Each end of a robot's shelf rests on one bracket, fixed to a flat upright. Take the shelf's upper face as height zero and the upright's face as depth zero.

The upright offers M5 threads, 6 mm deep, at ±47 and ±63 mm from the middle, in two rows: 6 mm above zero and 16 mm below. The shelf is 4 mm sheet. Its end has a notch 161 mm wide that reaches to 7.5 mm from the upright and must find its place on the bracket. It is held down by M5 screws from above at ±60 mm, 18 mm from the upright.

The worst end load is 450 N, and it may bear on the bracket's tip as the shelf sags. Goods 160 mm high stand on the level below, whose top is 192 mm down, so keep the supporting part slim. Under the lowest shelf there is no such level: a deck cover lies 25.6 mm below zero, and the bracket must stay clear of it. Indoors, in view. With eight to a robot we need 4000 a year.

A T section answers both faces at once: a plate on the upright and a ledge under the shelf. At 4000 a year it is sawn from a 6063-T6 extrusion, 160 mm long, then drilled, tapped and powder-coated. There is no bend or weld to hold square.

The plate is 4 mm thick and 38 mm high, 8 mm beyond each screw row. With its screw heads it stands 6.75 mm off the upright, inside the shelf's notch, and its ends locate the shelf with 0.5 mm of play on each side.

The ledge reaches 36 mm and is 6 mm thick, which gives the M5 shelf screws more than one diameter of thread. With 450 N at its tip the root sees 450 x 32 = 14.4 N m over 160 x 6²/6 = 960 mm³, or 15 MPa. Its underside lies 10 mm below the shelf's top, which leaves 182 mm over the level below. The plate reaches down to 24 mm, so under the lowest shelf it clears the deck cover by 1.6 mm.

The part in build123d (millimetres):

```python
"""Shelf bracket."""

from build123d import *

CLEAR = {2: 2.4, 3: 3.4, 4: 4.5, 5: 5.5, 6: 6.6, 8: 9}  # clearance holes by thread
LEFT = (1, 0, 0)
AHEAD = (0, -1, 0)
ON_BASE = (Align.CENTER, Align.CENTER, Align.MIN)
UPRIGHT_Y = 290
SHELF_T = 4
TAB_W, TAB_T, TAB_ROWS, TAB_MARGIN = 160, 4, (6, -16), 8  # a bracket's plate on the upright, with its rows of screws from the shelf's top
TAB_SCREWS = [-63, -47, 47, 63]
LEDGE, LEDGE_SCREW = (36, 6), (60, 272)  # the stem of the bracket, on which the shelf lies


def aim(point, way, across=None):
    """The place at a point whose z points along way."""
    return Location(Plane(origin=point, x_dir=across, z_dir=way))


def tee_section():
    """The shelf bracket's extrusion: x runs from the upright's face toward the shelf's middle, y up from the shelf's top."""
    top, bottom, (reach, stem) = TAB_ROWS[0] + TAB_MARGIN, TAB_ROWS[1] - TAB_MARGIN, LEDGE
    with BuildSketch() as section:
        with Locations((0, bottom)):
            Rectangle(TAB_T, top - bottom, align=(Align.MIN, Align.MIN))
        with Locations((0, -SHELF_T)):
            Rectangle(reach, stem, align=(Align.MIN, Align.MAX))
        fillet([v for v in section.vertices() if v.X > 0], 1)
    return section.sketch


with BuildPart() as bracket:
    extrude(tee_section(), TAB_W / 2, both=True)
    with Locations([aim((0, row, x), LEFT) for row in TAB_ROWS for x in TAB_SCREWS]):
        Cylinder(CLEAR[5] / 2, TAB_T, align=ON_BASE, mode=Mode.SUBTRACT)
    with Locations([aim((UPRIGHT_Y - LEDGE_SCREW[1], -SHELF_T, s * LEDGE_SCREW[0]), AHEAD) for s in (1, -1)]):
        Cylinder(5 / 2, LEDGE[1], align=ON_BASE, mode=Mode.SUBTRACT)

result = bracket.part
```
